- We need 2,000 a year of the link that passes a robot arm's level attitude round its elbow. It turns freely on the elbow and joins two rods.
- Datum: the elbow axis, with the part in its constant attitude.
- Elbow: a flanged ball bearing, 4 x 9 x 4 mm, flange on the outer face.
- Front rod: pivots 34.0 mm forward and 24.7 mm up, which is 42 mm from the elbow.
- Rear rod: pivots 33.5 mm back and 21.8 mm up, 40 mm from the elbow.
- Each rod's bearing has a 4 mm bore; its inner ring is to be clamped 2 mm outside this part's outer face.
- The next part inboard stands 3.5 mm behind the outer face.
- Loads, in the plane: 13 N from the front rod, 16 N from the rear rod, a moment of 0.24 N m between them. Indoor use.

Only the three pivot places matter to the function: an error in them tilts the load. So the plate is laser-cut, and its pivots are then drilled and reamed together in one jig.

2 mm 5052-H32 fits the 3.5 mm that is free and gives the bearing a seat. The seat is reamed to 8.99 mm for a light press, with a lead-in on the outer face where the bearing enters. 8 mm of radius round it leaves 3.5 mm of wall.

The rods' rings must be clamped 2 mm off the face, and 2 mm of sheet is too thin for a good M4 thread. Both corners therefore have 5.4 mm holes for self-clinching M4 nuts, whose 2 mm heads also make the stand-off.

With forces under 20 N the middle can go. The window leaves two legs and a top bar, each about 8 mm wide at the narrowest, so the three pivots stay braced as a closed triangle.

CAD program (OpenSCAD, mm):

```openscad
// Triangle, lying on its inner face: the elbow axis is z, x points back and y up as the part stands in the arm; the outer face is at z = 2.

$fn = 96;
eps = 0.01;

SHEET = 2;  // the plate's thickness
LEAD_IN = 0.3;
PRESS = 0.01;  // the bearing in its N7 seat
PIVOT_BEARING = [4, 9, 4, 10.3, 1, 5.6, 7.9];  // F684ZZ
PIVOT_SEAT = PIVOT_BEARING[1] - PRESS;
CLINCH_HOLE = 5.4;
// the triangle
FRONT_SIDE = 42;
FRONT_ANGLE = 144;
REAR_SIDE = 40;
REAR_ANGLE = 33;
TRIANGLE_EYE = 8;
TRIANGLE_TIP = 7;
TRIANGLE_RIM = 5.5;
TRIANGLE_ROUND = 2;
TRIANGLE_WINDOW = [[-17.5, 20.5], [0, 5], [19.5, 19.3]];

function polar(radius, angle) = radius * [cos(angle), sin(angle)];

front = polar(FRONT_SIDE, FRONT_ANGLE);
rear = polar(REAR_SIDE, REAR_ANGLE);

// Straight edges tangent to equal rounds at the given places.
module outline(places, r) {
    hull()
        for (place = places)
            translate(place) circle(r);
}

module triangle_blank() {
    difference() {
        union() {
            outline([[0, 0], rear, front], TRIANGLE_RIM);
            outline([front, rear], TRIANGLE_TIP);
        }
        outline(TRIANGLE_WINDOW, TRIANGLE_ROUND);
    }
    circle(TRIANGLE_EYE);
}

module triangle() {
    difference() {
        linear_extrude(SHEET) triangle_blank();

        translate([0, 0, -eps])
            cylinder(h = SHEET + 2 * eps, d = PIVOT_SEAT);
        translate([0, 0, SHEET - LEAD_IN])
            cylinder(h = LEAD_IN + eps, r1 = PIVOT_SEAT / 2, r2 = PIVOT_SEAT / 2 + LEAD_IN + eps);

        for (place = [front, rear])
            translate([place.x, place.y, -eps])
                cylinder(h = SHEET + 2 * eps, d = CLINCH_HOLE);
    }
}

triangle();
```
